- Takes the drive off a small brushed motor in a steering servo.
- Datum: the motor's front face, z = 0, shaft up.
- Shaft: 2 mm, ending at z = 4.8; its top 2.8 mm is knurled to 2.04 mm.
- Motor's bearing boss: 6.4 mm across, up to z = 1.6.
- Mating wheel: brass, 83 teeth of module 0.3, 20 degrees, at 15.2 mm centres, between z = 3.4 and 4.8. Reduction about 4.6:1.
- Surrounding room: a round hole of 6.5 mm, narrowing to 6.4 at its roof at z = 5.2.
- Torque 0.034 N m at stall; 15,900 rpm at full speed, both ways, greased.
- Make 10,000 a year.

With 83 teeth opposite, 18 teeth give 4.61:1. The tips are then 6.0 mm across, which leaves about 0.2 mm all round in the hole.

At stall the teeth carry 0.034 / 0.0027 = 13 N. Over the wheel's 1.4 mm face that is 13 / (1.4 × 0.3 × 0.31) = 100 MPa at the root, well within free-cutting brass. So the pinion is turned and hobbed with no hardening.

It is 2.8 mm long, the length of the knurl, although the wheel is only half as wide. The extra length is for grip on the shaft. The bore is reamed to 2.0 mm, 0.04 tight on the ridges, with a 0.2 mm chamfer at each mouth. Pressed on, it stands 0.3 mm below the roof and 0.5 mm above the motor's boss.

The part in build123d (millimetres):

```python
"""Motor pinion. Its underside is drawn on z = 0; fitted, that lies 2.1 mm above the motor's front face."""

import math
from build123d import *

MOTOR_PINION = (0.3, 18, 0, 0.04)
PRESSURE_ANGLE = 20


def tip_d(gear):
    module, teeth, shift, _ = gear
    return module * (teeth + 2 + 2 * shift)


EDGE = 0.2
MOTOR_PINION_H = 2.8
MOTOR_PINION_BORE = 2


def polar(radius, angle):
    return radius * math.cos(angle), radius * math.sin(angle)


def toothed(gear, outside_d, root_d=None, thinner=0):
    """The outline of a spur gear with involute teeth out to outside_d; the first gap lies on +x."""
    module, teeth, shift, backlash = gear
    alpha, pitch_r, pitch = math.radians(PRESSURE_ANGLE), module * teeth / 2, 2 * math.pi / teeth
    base_r, root_r = pitch_r * math.cos(alpha), root_d / 2 if root_d else pitch_r + module * (shift - 1.25)
    on_pitch = (module * (math.pi / 2 - 2 * shift * math.tan(alpha)) + backlash + thinner) / (2 * pitch_r)
    low, high = max(base_r, root_r + 0.3 * module), outside_d / 2

    def flank(r, gap, side):
        roll = math.acos(base_r / r)
        return polar(r, gap * pitch + side * (on_pitch + math.tan(roll) - roll - math.tan(alpha) + alpha))

    arcs = []
    for gap in range(teeth):
        arcs += [[flank(r, gap, -1) for r in (high, (low + high) / 2, low)],
                 [flank(low, gap, -1), polar(root_r, gap * pitch), flank(low, gap, 1)],
                 [flank(r, gap, 1) for r in (low, (low + high) / 2, high)],
                 [flank(high, gap, 1), polar(high, (gap + 0.5) * pitch), flank(high, gap + 1, -1)]]
    return Face(Wire([Edge.make_three_point_arc(*arc) for arc in arcs]))


def cut_teeth(gear, z0, z1):
    """Cuts the tooth gaps into the blank between two heights."""
    d = tip_d(gear) + 0.04
    with BuildSketch(Plane.XY.offset(z0)) as gaps:
        Circle(d / 2 + 1)
        add(toothed(gear, d), mode=Mode.SUBTRACT)
    extrude(gaps.sketch, z1 - z0, mode=Mode.SUBTRACT)


def half_section(*points):
    """Half the section of a round piece, from (diameter, z) corners."""
    with BuildSketch(Plane.XZ) as section:
        with BuildLine():
            Polyline([(d / 2, z) for d, z in points], close=True)
        make_face()
    return section.sketch


def disc(d, height):
    """The chamfered rim of a gear blank, from its underside up."""
    return (d - 2 * EDGE, 0), (d, EDGE), (d, height - EDGE), (d - 2 * EDGE, height)


def bore(d, height):
    """A bore with a chamfer at each mouth, from its top down."""
    return (d + 2 * EDGE, height), (d, height - EDGE), (d, EDGE), (d + 2 * EDGE, 0)


with BuildPart() as pinion:
    revolve(half_section(*disc(tip_d(MOTOR_PINION), MOTOR_PINION_H), *bore(MOTOR_PINION_BORE, MOTOR_PINION_H)), Axis.Z)
    cut_teeth(MOTOR_PINION, 0, MOTOR_PINION_H)

result = pinion.part
```
